A drone's motor mount slides onto the end of an arm tube. I need the piece that closes its sleeve from below and keeps the mount from turning or coming off.

Take the point where the motor's axis crosses the tube's axis as datum, with x toward the motor and z up. The tube is 18 mm outside, has a 1 mm wall and ends at x = −28. It has a 3.2 mm hole in its underside at x = −48.

The mount covers the tube's upper half from x = −66. Its lower face there is at z = 0.15. From x = −43 on it also runs under the tube. Two M2.5 screws come down through it at x = −59, y = ±12, and their tips reach z = −6.5.

The screws' grip is the main load. A 3 g landing adds 3 N down at the motor. Outdoors, dry; 400 a year, and every gram sits at the end of an arm.

The job is a light half shell with a peg and two threaded lugs. I print it in PA12: the peg inside the bore would hinder a cutter, and no mould is needed.

The shell runs from x = −66 to −43.3, which leaves 0.3 mm to the part of the mount that runs under the tube. Its wall is 3 mm round the 18 mm bore. The upper face is at z = −0.15, so a 0.3 mm slit stays open until the screws draw it shut. After that the halves meet and the tube is not crushed.

A tapered peg at x = −48 stands 1.4 mm into the bore. That takes it through the tube's 1 mm wall, where it sets the angle and blocks sliding.

Each screw has a 7 mm lug with a hole for a threaded insert, 3.5 mm wide and 4 mm deep, opening downward. The hole narrows to 2.9 mm above, so the screw pulls the insert against a shoulder instead of out of the nylon.

CAD program (build123d, mm):

```python
"""Mount belly."""

from functools import cache
from build123d import *

UP = (Align.CENTER, Align.CENTER, Align.MIN)
DOWN = (Align.CENTER, Align.CENTER, Align.MAX)
M25_CLEAR = 2.9
LEAD_IN = 0.5
BOND = 0.2  # play of a tube that is bonded or pinned in a nylon fitting
SLIT = 0.3  # gap that a clamp's screws draw shut; then its halves meet, and the tube is squeezed no further
ARM_D, ARM_START, ARM_LENGTH = 18, 54, 246
PEG_D = 2.9
PEG_FROM_END = 20
MOTOR_AT = 328  # along the arm
SLEEVE_D, SLEEVE_FROM, SLEEVE_TO = 24, -66, -35
SPOON = (  # x, width, top, bottom, radius at the top, radius at the bottom
    (-37, 22.6, 11.3, -11.3, 11.1, 11.1),
    (-26, 24.5, 10.2, -10.6, 8, 10),
    (-14, 32, 8.2, -9.5, 3, 8),
    (0, 35, 8, -8.5, 2, 7),
)
MOUNT_LUGS = [(x, y) for x in (-59, -37) for y in (12, -12)]
LUG_D, LUG_TOP, LUG_BOTTOM = 7, 5, -7
LUG_WASHER_D = 6
BELLY_TO = -43
PINCH_TO = -30
WIREWAY_D = 15
INSERT_D, INSERT_LENGTH = 3.5, 4
MOTOR_D = 28


def outline(points, plane=Plane.XZ):
    """A closed outline; on the XZ plane it is the half section of a turned piece, as (radius, z)."""
    with BuildSketch(plane) as sketch:
        Polygon(*points, align=None)
    return sketch.sketch


@cache
def mount_body():
    """Mount and belly as one: a round sleeve that flows into a spoon."""
    tube_end = ARM_START + ARM_LENGTH - MOTOR_AT
    sleeve, bore = SLEEVE_D / 2, ARM_D / 2
    with BuildPart() as body:
        for x, width, top, bottom, top_r, bottom_r in SPOON:
            with BuildSketch(Plane.YZ.offset(x)) as section:
                with Locations((0, (top + bottom) / 2)):
                    Rectangle(width, top - bottom)
                fillet(section.vertices().group_by(Axis.Y)[-1], top_r)
                fillet(section.vertices().group_by(Axis.Y)[0], bottom_r)
        loft()
        with BuildSketch(Plane.YZ):
            add(section.sketch_local)
            split(bisect_by=Plane.YZ, keep=Keep.BOTTOM)
        revolve(axis=Axis.Z, revolution_arc=180)
        revolve(outline([(SLEEVE_FROM, 0), (SLEEVE_FROM, sleeve - 1), (SLEEVE_FROM + 1, sleeve), (SLEEVE_TO - 0.5, sleeve), (SLEEVE_TO, sleeve - 0.5), (SLEEVE_TO, 0)], Plane.XY), Axis.X)
        with Locations(*[(x, y, LUG_BOTTOM) for x, y in MOUNT_LUGS]):
            Cylinder(LUG_D / 2, LUG_TOP - LUG_BOTTOM, align=UP)
        with Locations(*[(x, y, LUG_TOP) for x, y in MOUNT_LUGS]):
            Cylinder(LUG_WASHER_D / 2 + 0.15, SLEEVE_D, align=UP, mode=Mode.SUBTRACT)
        revolve(outline([(SLEEVE_FROM, 0), (SLEEVE_FROM, bore + LEAD_IN), (SLEEVE_FROM + LEAD_IN, bore), (PINCH_TO - 1.5, bore), (PINCH_TO - 1, bore + BOND / 2), (tube_end, bore + BOND / 2),
                         (tube_end, WIREWAY_D / 2), (-MOTOR_D / 2 - 7, WIREWAY_D / 2), (-MOTOR_D / 2 + 2, 2.5), (-MOTOR_D / 2 + 2, 0)], Plane.XY), Axis.X, mode=Mode.SUBTRACT)
        with Locations(*MOUNT_LUGS):
            Hole(M25_CLEAR / 2)
        with Locations(*[(x, y, LUG_BOTTOM + INSERT_LENGTH) for x, y in MOUNT_LUGS]):
            Cylinder(INSERT_D / 2, SLEEVE_D, align=DOWN, mode=Mode.SUBTRACT)
    return body.part


with BuildPart() as belly:
    add(mount_body())
    split(bisect_by=Plane.XY.offset(-SLIT / 2), keep=Keep.BOTTOM)
    split(bisect_by=Plane.YZ.offset(BELLY_TO - SLIT), keep=Keep.BOTTOM)
    with Locations((ARM_START + ARM_LENGTH - PEG_FROM_END - MOTOR_AT, 0, -ARM_D / 2 - 1)):
        Cone(PEG_D / 2 + 0.1, PEG_D / 2 - 0.1, 2.4, align=UP)

result = belly.part
```
